Inspectors read the electrical ratings and tightening torques from the outer side wall of a fuse block.

- Surface: smooth moulded PBT, flat. Measured from the panel (height) and from the block's mid-length, the free area runs from 25 to 70.5 mm high and from 25 to 80 mm along.
- Below that area lies a recess in the wall, which the marking must not cover.
- It needs about 1,800 mm² of printed area, since ratings, wire ranges and torques all go on it.
- It must stay on and stay legible from −40 to 120 °C, and survive being brushed by hands and cables during wiring.
- One per block, 20,000 a year.

The text needs area, and the wall offers 45.5 mm of height. A label 44 × 42 mm, with the 44 mm side upright, uses nearly all of it and leaves 1.5 mm in all for placing by hand. Lengthwise there is room to spare.

The material is self-adhesive polyester film, 0.15 mm thick, which bends little and lies flat on the wall. Corners have a 3 mm radius because square ones lift first when a hand or cable rubs past. The outline is a plain rounded rectangle, so a simple steel-rule die cuts it from printed film. Adhesion at 120 °C is to be tested.

The model, in OpenSCAD:

```openscad
// Rating label.

$fn = 96;

RATING_LABEL = [44, 42, 3];  // side upright on the wall, side along it, corner radius
FILM_T = 0.15;

module rounded_rectangle(width, height, radius) {
    offset(r = radius)
        square([width - 2 * radius, height - 2 * radius], center = true);
}

module label() {
    linear_extrude(height = FILM_T)
        rounded_rectangle(RATING_LABEL[0], RATING_LABEL[1], RATING_LABEL[2]);
}

label();
```
